- Fixed upright axle for a belt idler pulley on two bearings.
- Datum: the carrier block's top face, z = 0. A 10 mm hole passes through its deck (0 to −19 mm), an open window (−19 to −51) and a lower jaw (−51 to −61).
- The bearings have 10 mm bores. Their middles are at z −28 and −42.
- Load: 800 N on each bearing, sideways and always the same way.
- The pin must neither turn nor climb out, and must come out upwards for service.
- The top face has an M3 thread, 6 mm deep, 8 mm from the pin's axis.
- A post stands on the top face, 16 mm from the axis. A floor lies 4 mm under the jaw.
- Indoors; 600 needed a year.

With the supports at the window's edges, each bearing's 800 N acts 9 mm from one of them. That is 7.2 N m on a 9.98 mm pin, or 7,200 / 97.6 = 74 MPa. C45 carries this without hardening, since the inner rings don't turn on it.

The diameter leaves 0.02 mm in the 10 mm holes, so the pin slides in by hand. A 0.5 mm chamfer at its foot finds the bearings and the jaw. It ends flush with the jaw's underside, clear of the floor.

A head 22 mm across and 2 mm thick rests on the deck and sets the height. One 3.4 mm hole in it, 8 mm off the axis, takes the M3 screw, which stops both turning and climbing. The head reaches 11 mm from the axis and so clears the post.

It is turned from bar, the head is drilled in a jig, and the pin is blackened.

CAD program (FreeCAD, mm):

```python
"""Idler pin, upright. z = 0 lies 70 mm below the carrier block's top face."""

import FreeCAD as App
import Part
from FreeCAD import Vector

CLEAR = {2: 2.4, 3: 3.4, 4: 4.5, 5: 5.5, 6: 6.6}  # clearance holes
LEAD_IN, RING_EDGE = 0.5, 0.3  # chamfers at the pin's foot, and round the top of its head
IDLER_TOP = 70
IDLER_FLOOR_Z = 9
IDLER_BEARING = (10, 26, 8)  # 6000-2RS with C3 clearance: bore, outside, width
PIN_PLAY = 0.02
PIN_HEAD_D = 22
PIN_HEAD_H = 2
PIN_SCREW_R = 8


def half_section(outline):
    """A turned piece's section from (diameter, z) corners."""
    points = [Vector(d / 2, 0, z) for d, z in outline]
    return Part.Face(Part.makePolygon(points + points[:1]))


PIN_D = IDLER_BEARING[0] - PIN_PLAY

c, top = LEAD_IN, IDLER_TOP + PIN_HEAD_H
pin = half_section([(0, IDLER_FLOOR_Z), (PIN_D - 2 * c, IDLER_FLOOR_Z), (PIN_D, IDLER_FLOOR_Z + c), (PIN_D, IDLER_TOP), (PIN_HEAD_D, IDLER_TOP),
                    (PIN_HEAD_D, top - RING_EDGE), (PIN_HEAD_D - 2 * RING_EDGE, top), (0, top)]).revolve(Vector(0, 0, 0), Vector(0, 0, 1), 360)
pin = pin.cut(Part.makeCylinder(CLEAR[3] / 2, PIN_HEAD_H + 2, Vector(PIN_SCREW_R, 0, IDLER_TOP - 1)))

result = pin
Part.show(result)
```
